Design the body of a 100 W brushed motor on an outdoor actuator. It joins the gearbox to the motor's end cap, holds the magnets and closes their magnetic circuit.

- Seats: flat faces on gearbox and cap, 108.4 mm apart. Two M4 bolts inside clamp the body between them.
- A spigot 59.3 mm across and 5 mm high enters each end and must centre it. The gearbox's spigot has a notch that begins 3 mm from its seat.
- On each spigot, against the seat, lies a greased O-ring of 59 x 1.5 mm. It measures 62.3 mm outside, and the body is pushed over it.
- Magnets: 58.9 mm outside, 70 mm long, bonded in from 25.9 mm off the gearbox seat.
- Outside: at most 66 mm, the width of the faced seat.
- IP65, road salt, -25 to +65 C.
- 5,000 a year.

The magnets need steel round them, and both ends need the same accurate bores. Drawn S235 tube, bored through, turned at each end and painted, gives this without a drawing tool. It is the same either way round.

The tube is 64 mm outside and 59 mm inside, which leaves the magnets 0.05 mm all round for adhesive. Drawing alone holds such a bore only to about 0.3 mm either way, so the tube is bought with a 3 mm wall and bored to 59 mm. Whether its 2.5 mm wall carries enough flux for the rated torque is to be tested on the motor.

Each end has three zones:

- A lead-in of 25 degrees, 0.9 mm long, opens to 62.4 mm. That just passes the 62.3 mm ring, and its edge is rounded so that it does not cut.
- A room 61.6 mm across would squeeze the cord by 0.35 mm, or 23%. It ends at 2.6 mm, short of the notch at 3 mm.
- A 59.4 mm register centres the can on the spigot with 0.1 mm of play.

The lead-in is so short because the ring lies against the seat, with the middle of its cord only 0.75 mm off it. A lead-in of 18 degrees and 1.2 mm would open as wide, but would squeeze the cord there by only 0.23 mm, or 15%. The play on one side and a cord 0.08 mm thin could then leave about 0.1 mm, too little to count on for IP65. With 25 degrees and 0.9 mm, the cord meets the rounded edge of the room, which squeezes it by 0.30 mm, or 20%. The same play and thin cord leave 0.30 - 0.05 - 0.08, or about 0.17 mm. That is 12% of the thin cord, above the 10% or so that a ring at rest needs. The steeper slope takes a harder push, but the ring is greased and has the seat behind it.

The wall is 1.2 mm round the room and thins to 0.8 mm at the mouth.

The part in CadQuery (millimetres):

```python
"""Motor can."""

import math
import cadquery as cq

GASKET_T = 0.8  # hard fibre sheet, which bears the screws' full preload and gives a few hundredths under it
COVER_L = 40
MIDDLE_L = 41
FRONT_L = 15.5
X_MIDDLE = COVER_L + GASKET_T
X_FRONT = X_MIDDLE + MIDDLE_L + GASKET_T
X_FACE = X_FRONT + FRONT_L
SPIGOT_H = 5
CAN_D, CAN_BORE, CAN_REGISTER, CAN_RING_D, CAN_RING_L = 64, 59, 59.4, 61.6, 2.6
CAN_LEAD_IN, CAN_LEAD_ANGLE, CAN_EDGE = 0.9, 25, 0.2  # each mouth opens wider than the O-ring on its spigot, and is short enough to squeeze that by 0.3 where it lies, against the seat
X_CAP = 206.5


def half_section(*points):
    """A turned outline through (diameter, z) points; a third size is the radius of that corner."""
    outline = [(d / 2, z) for d, z, *_ in points]
    sketch = cq.Sketch().polygon([*outline, outline[0]])
    for d, z, r in (point for point in points if len(point) == 3):
        sketch = sketch.vertices(cq.selectors.NearestToPointSelector((d / 2, z, 0))).fillet(r).reset()
    return sketch


CAN_L = X_CAP - X_FACE
CAN_MOUTH = CAN_RING_D + 2 * CAN_LEAD_IN * math.tan(math.radians(CAN_LEAD_ANGLE))
CAN_END = [(CAN_MOUTH, 0, CAN_EDGE), (CAN_RING_D, CAN_LEAD_IN, 1), (CAN_RING_D, CAN_RING_L), (CAN_REGISTER + 0.6, CAN_RING_L), (CAN_REGISTER, CAN_RING_L + 0.3),
           (CAN_REGISTER, SPIGOT_H + 1), (CAN_BORE, SPIGOT_H + 2)]  # lead-in with rounded edges, O-ring room and register

can = (
    cq.Workplane("XZ")
    .placeSketch(half_section(*CAN_END, *[(d, CAN_L - z, *r) for d, z, *r in CAN_END[::-1]], (CAN_D - 2 * CAN_EDGE, CAN_L), (CAN_D, CAN_L - CAN_EDGE), (CAN_D, CAN_EDGE), (CAN_D - 2 * CAN_EDGE, 0)))
    .revolve(360, (0, 0, 0), (0, 1, 0))
)

result = can
```
